The backbone of a robot's gripper tool: it carries a gripper bracket at each end. 400 a year.

Datum: the arm's last axis and the face toward the arm; x along this part, y across it.
- Middle, face toward the arm: Ø25 pilot 2.5 mm high, 6 mm pin at x = 25, four M6 screws on Ø50 at 45°.
- Bracket A, on the far face: M5 screws at x = 112 and 160, y = ±18; 3 mm dowels at the same x, y = 0.
- Bracket B, on the face toward the arm: M5 screws at x = −132 and −176, y = ±18; dowels likewise.
- Hose anchor on the side y = −30: two M4 screws at x = −20.7 and −26.6, 13.9 and 26.6 mm from the face.
- Each end carries up to 5 kg, centred up to 200 mm off the long axis.
- Keep it light. All screws must be reachable with a straight key.

The loads hang far off the axis, so twist matters most: 5 × 9.81 × 0.2 = 9.8 N m. A closed box resists that well. An open channel of the same size and wall would turn roughly 200 times as far. I use 60 × 40 mm box section with a 3 mm wall, in 6063-T6, sawn to 372 mm, drilled in a jig and anodised.

The 60 mm width takes the screw rows at ±18 mm, and the 40 mm side takes the hose anchor's two screws. The ends lie 12 mm beyond the last screw on one side and 24 mm on the other.

Screw heads sit inside the box, against the wall they clamp. Opposite each one is a larger hole, 1 mm wider than the head, through which screw and key go in. That keeps the walls from being squeezed together, as through-bolts would do. The pilot, pin and dowel holes are reamed, so that brackets return to their places after a repair.

CAD program (CadQuery, mm):

```python
"""Tool bar. z runs away from the arm, from its flange at z = 0; the bar's face toward the arm lies at z = 6.5, on an adapter of that thickness."""

import cadquery as cq

CLEARANCE = {3: 3.4, 4: 4.5, 5: 5.5, 6: 6.6, 8: 9, 12: 13.5}
HEAD = {3: 5.5, 4: 7, 5: 8.5, 6: 10, 8: 13, 12: 18}  # ISO 4762
DOWEL = 3
DOWEL_SLIP = 0.03
EDGE_BREAK = 0.4
ISO_PCD = 50
ISO_PIN = 6
ADAPTER_T = 6.5
BAR_PILOT = 25
BAR_W, BAR_H, BAR_WALL, BAR_CORNER, BAR_START, BAR_END = 60, 40, 3, 2, -200, 172
ANCHOR = cq.Location((0, 24, 0), (0, 0, 1), 25)  # where the bundle is tied to the tool, and forks

ANCHOR_SCREWS = [(ANCHOR * cq.Location((0, y, 0))).toTuple()[0][:2] for y in (-49, -63)]
BAR_SCREWS = {"vial": [(x, y) for x in (112, 160) for y in (-18, 18)], "branch": [(x, y) for x in (-132, -176) for y in (-18, 18)]}
BAR_DOWELS = {"vial": [(112, 0), (160, 0)], "branch": [(-132, 0), (-176, 0)]}

# The bar's outside faces, each with its z out of the bar
UNDER = cq.Workplane(cq.Plane((0, 0, ADAPTER_T), (1, 0, 0), (0, 0, -1)))
TOP = cq.Workplane("XY", origin=(0, 0, ADAPTER_T + BAR_H))
FRONT = cq.Workplane("XZ", origin=(0, -BAR_W / 2, 0))
BACK = cq.Workplane("ZX", origin=(0, BAR_W / 2, 0))


def tool_bar_blank():
    section = (
        cq.Sketch()
        .rect(BAR_W, BAR_H)
        .vertices()
        .fillet(BAR_CORNER)
        .reset()
        .rect(BAR_W - 2 * BAR_WALL, BAR_H - 2 * BAR_WALL, mode="s")
    )
    return (
        cq.Workplane("YZ", origin=(BAR_START, 0, ADAPTER_T + BAR_H / 2))
        .placeSketch(section)
        .extrude(BAR_END - BAR_START)
    )


bar = tool_bar_blank().faces("|X").edges().chamfer(EDGE_BREAK)

# Screw holes, opposite each a hole for the driver, and reamed holes for the adapter's pilot and the dowels
bar = (
    bar.copyWorkplane(UNDER)
    .polarArray(ISO_PCD / 2, 45, 360, 4)
    .hole(CLEARANCE[6], BAR_WALL)
    .pushPoints([(0, 0)])
    .hole(BAR_PILOT, BAR_WALL)
    .pushPoints([(ISO_PCD / 2, 0)])
    .hole(ISO_PIN + DOWEL_SLIP, BAR_WALL)
    .pushPoints(BAR_DOWELS["branch"])
    .hole(DOWEL + DOWEL_SLIP, BAR_WALL)
    .pushPoints(BAR_SCREWS["branch"])
    .hole(CLEARANCE[5], BAR_WALL)
    .pushPoints(BAR_SCREWS["vial"])
    .cskHole(HEAD[5] + 1, HEAD[5] + 2, 90, BAR_WALL)
)
bar = (
    bar.copyWorkplane(TOP)
    .polarArray(ISO_PCD / 2, 45, 360, 4)
    .cskHole(HEAD[6] + 1, HEAD[6] + 2, 90, BAR_WALL)
    .pushPoints(BAR_DOWELS["vial"])
    .hole(DOWEL + DOWEL_SLIP, BAR_WALL)
    .pushPoints(BAR_SCREWS["vial"])
    .hole(CLEARANCE[5], BAR_WALL)
    .pushPoints(BAR_SCREWS["branch"])
    .cskHole(HEAD[5] + 1, HEAD[5] + 2, 90, BAR_WALL)
)
bar = (
    bar.copyWorkplane(FRONT)
    .pushPoints([(-x, -y) for x, y in ANCHOR_SCREWS])
    .hole(CLEARANCE[4], BAR_WALL)
)
bar = (
    bar.copyWorkplane(BACK)
    .pushPoints([(-y, -x) for x, y in ANCHOR_SCREWS])
    .cskHole(HEAD[4] + 1, HEAD[4] + 2, 90, BAR_WALL)
)

result = bar
```
